On a motor's round circuit board, a battery of 14.5 by 25 mm lies flat and must neither rattle nor shift under vibration, at up to 100 °C. The datum is the midpoint between two M3 screws 28 mm apart, 42.5 mm from the board's centre; the cell lies across the line between them, from that point to 25 mm inward, its leads leaving at the inner end. A foam pad 12 mm across and 4 mm thick goes behind its outer end and should be squeezed to about 2.5 mm. The holder must stay within the 98 mm board, within 96 mm across from 10.9 mm above it, and below 17.4 mm. Fitters remove it to change the cell; 5,000 are needed a year.

A hood over the cell, held by the two screws, does the whole job: the board forms the floor and no strap or clip can work loose. Glass-filled nylon still has about half its stiffness at 100 °C, which is ample for so light a cell, and moulding gives the hood, both ends and the screw ears in one piece.

The walls are 1.6 mm. The inside is an arch with 0.15 mm of play round the cell, opening toward the board at 1.5 degrees so that it leaves the mould and the cell drops in. The room is 27.5 mm long, which leaves the pad 2.5 mm and presses the cell against the inner end.

That end has a notch 6 mm wide and 8 mm high for the leads. The hood is 16.3 mm high, 1.1 mm under the limit. The ears' outer corners are rounded to 3.4 mm, because square ones would stick out past the board's edge.

The model, in build123d:

```python
"""Battery saddle. About the middle between its two screws; the cell lies along x."""

import math
from build123d import *

DRAFT = 1.5
CLEARANCE = {3: 3.4, 4: 4.5, 5: 5.5}
SADDLE_X, SADDLE_Y, POST_D = 42.5, 14, 7
CELL_D, CELL_L, CELL_X, CELL_PLAY, LEAD_NOTCH = 14.5, 25, 17.5, 0.15, (6, 8)  # half AA
SADDLE_W, SADDLE_WALL = 18, 1.6
PAD_GAP = 2.5


def lean(height, angle=DRAFT):
    """How far a drafted wall moves over that height."""
    return height * math.tan(math.radians(angle))


def both_sides(half):
    """A closed outline from its half on the plus side of y."""
    return [(x, -y, *r) for x, y, *r in half] + half[::-1]


def outline(points, plane=Plane.XY):
    """A sketch through (x, y) or (x, y, corner radius) points."""
    corners = [p[:2] for p in points]
    if sum(a[0] * b[1] - a[1] * b[0] for a, b in zip(corners, corners[1:] + corners[:1])) < 0:
        corners.reverse()
    with BuildSketch(plane) as sketch:
        Polygon(*corners, align=None)
        for x, y, radius in (p for p in points if len(p) == 3):
            fillet(sketch.vertices().sort_by_distance((x, y, 0))[0], radius)
    return sketch.sketch


def section(points):
    return outline(points, Plane.XZ)


def saddle_hood(grow=0):
    """The room for the cell and its pad, grown all round, with draft toward the board."""
    r, top = CELL_D / 2, CELL_D + CELL_PLAY + grow
    half, x0, x1 = r + CELL_PLAY + grow, CELL_X - SADDLE_X - grow, CELL_X + CELL_L + PAD_GAP - SADDLE_X + grow
    arch = [(-half - lean(r), 0), (-half + lean(top - r), top, half - 1), (half - lean(top - r), top, half - 1), (half + lean(r), 0)]
    with BuildPart() as hood:
        extrude(outline(arch, Plane.YZ), 2 * CELL_L, both=True)
        extrude(section([(x0 - lean(top), 0), (x1 + lean(top), 0), (x1, top), (x0, top)]), CELL_D, both=True, mode=Mode.INTERSECT)
    return hood.part


def saddle_notch():
    """The way out for the cell's leads."""
    half, top = LEAD_NOTCH[0] / 2, LEAD_NOTCH[1]
    with BuildPart() as notch:
        extrude(outline([(-half, 0), (lean(top) - half, top, 1), (half - lean(top), top, 1), (half, 0)], Plane.YZ.offset(CELL_X - SADDLE_X)), -2 * SADDLE_WALL)
    return notch.part


ear = SADDLE_Y + POST_D / 2
with BuildPart() as saddle:
    add(saddle_hood(SADDLE_WALL))
    extrude(outline(both_sides([(POST_D / 2 - SADDLE_W, CELL_D / 2 + 4, 1), (-POST_D / 2, ear, 3), (POST_D / 2, ear, 3.4)])), SADDLE_WALL)
    add(saddle_hood(), mode=Mode.SUBTRACT)
    add(saddle_notch(), mode=Mode.SUBTRACT)
    with Locations((0, SADDLE_Y), (0, -SADDLE_Y)):
        Hole(CLEARANCE[3] / 2)

result = saddle.part
```
